- Joins the iron base of a ceiling-hung picking robot to the flange it hangs by; 200 a year.
- Datum: the base's top face, z = 0. The base has a 96 mm recess, 4 mm deep, eight 11 mm holes on a 155 mm circle, the first at 15°, and an 8 mm dowel hole at radius 76, 37.5°; it is 33 mm thick there.
- Above: a flange ring, 182 mm outside, 102 mm bore, 9 mm high, seated at z = 65. Eight M10 studs pass through it on the same 155 mm circle and screw 14 mm into this part, in blind threads.
- Inside: a 95.5 mm connector plate, 3 mm thick, top at z = 48, with three M4 screws at radius 44, the first at 90°. Plugs 27 mm across pass below it.
- A 5 mm lead leaves sideways at 30°, z = 69.5.
- A cover with a 184 mm opening is lowered over it.
- Load: 85 kg hanging, and 540 N m of tilt when the drives peak together.

The studs and base screws share one circle, so the neck becomes two flanges with a waist between. I turn it from C45 hollow bar in two chuckings.

- The foot is 18 mm thick and tapped through: an M10 × 50 screw through the 33 mm base engages 17 mm.
- The head is 27 mm thick, which leaves 7 mm under the 20 mm stud holes.
- The waist, 120 mm outside and 20 mm high, saves 2.3 kg. With the 81 mm bore its wall is 19.5 mm, and 540 N m gives only 4 MPa.
- The bore opens to 96 mm above a ledge at z = 45, on which the connector plate lies.
- The ring's spigot is 102.08 mm, a press fit, and ends 0.5 mm below the ring's face so that the frame bears on the ring.
- A 3.5 mm pilot centres the foot, and the dowel sets its bearing.
- A 6 mm side hole passes the lead. Seats stay free of paint.

The part in CadQuery (millimetres):

```python
"""Neck. Heights here count from 118 mm below the base's top face, which lies at z = 118."""

import math
import cadquery as cq

FLANGE_D = 182
FLANGE_Z = 192
RING_HEIGHT = 9
RING_PRESS = 0.08
STUDS = 8
STUD_CIRCLE = 155
STUD_PHASE = 15
STUD_HOLE = 20
BORE_D, SPIGOT_D, FLOOR_Z = 96, 102, 166
NECK_BORE, NECK_WAIST, NECK_FOOT, NECK_HEAD, NECK_PILOT, PILOT_DEPTH = 81, 120, 136, 156, 96, 4
NECK_DOWEL = (76, 37.5)  # radius and bearing
PLATE_T = 3
PLATE_SCREW_R = 44
PLATE_SCREWS = (90, 210, 330)
LEAD_BEARING = 30
LEAD_Z = 187.5
LEAD_PASS = 6
BASE_TOP = 118
LEAD_IN = 0.5
SLIP = 0.04
PRESS = 0.02


def polar(r, angle):
    return r * math.cos(math.radians(angle)), r * math.sin(math.radians(angle))


def on_circle(d, count, start=0):
    return [polar(d / 2, start + 360 * k / count) for k in range(count)]


def level(z):
    return cq.Workplane("XY", origin=(0, 0, z))


def facing(point, way, x_dir):
    return cq.Workplane(cq.Plane(origin=point, xDir=x_dir, normal=way))


def half_section(*points):
    """A section through the z axis, from diameters and heights."""
    return cq.Workplane("XZ").polyline([(d / 2, z) for d, z in points]).close()


NECK_SCREWS = on_circle(STUD_CIRCLE, STUDS, STUD_PHASE)
PLATE_SCREW_PLACES = [polar(PLATE_SCREW_R, a) for a in PLATE_SCREWS]
RING_Z = FLANGE_Z - RING_HEIGHT
LEAD_WAY = (*polar(1, LEAD_BEARING), 0)


def neck_outline():
    """Diameters and heights, from the foot's bore round the outside and back down the bore."""
    foot, top, spigot, ledge, c = BASE_TOP - PILOT_DEPTH + 0.5, FLANGE_Z - 0.5, SPIGOT_D + RING_PRESS, FLOOR_Z - PLATE_T, LEAD_IN
    return [(NECK_BORE + 2, foot), (NECK_PILOT - SLIP - 2 * c, foot), (NECK_PILOT - SLIP, foot + c), (NECK_PILOT - SLIP, BASE_TOP), (FLANGE_D - 2, BASE_TOP), (FLANGE_D, BASE_TOP + 1),
            (FLANGE_D, NECK_FOOT), (NECK_WAIST, NECK_FOOT), (NECK_WAIST, NECK_HEAD), (FLANGE_D, NECK_HEAD), (FLANGE_D, RING_Z - 1), (FLANGE_D - 2, RING_Z),
            (spigot, RING_Z), (spigot, top - c), (spigot - 2 * c, top), (BORE_D + 2 * c, top), (BORE_D, top - c), (BORE_D, ledge), (NECK_BORE, ledge), (NECK_BORE, foot + 1)]


neck = (
    half_section(*neck_outline())
    .revolve(360, (0, 0, 0), (0, 1, 0))
    .copyWorkplane(level(RING_Z))
    .pushPoints(NECK_SCREWS)
    .hole(10, STUD_HOLE)
    .copyWorkplane(level(NECK_FOOT))
    .pushPoints(NECK_SCREWS)
    .hole(10, NECK_FOOT - BASE_TOP)
    .copyWorkplane(facing((*polar(*NECK_DOWEL), BASE_TOP), (0, 0, -1), (1, 0, 0)))
    .pushPoints([(0, 0)])
    .cskHole(8 - PRESS, 8 - PRESS + 2 * LEAD_IN, 90, 14)
    .copyWorkplane(level(FLOOR_Z - PLATE_T))
    .pushPoints(PLATE_SCREW_PLACES)
    .hole(4, 11)
    .copyWorkplane(facing((*polar(SPIGOT_D / 2 + 1, LEAD_BEARING), LEAD_Z), LEAD_WAY, (0, 0, 1)))
    .pushPoints([(0, 0)])
    .hole(LEAD_PASS, 10)
)

result = neck
```
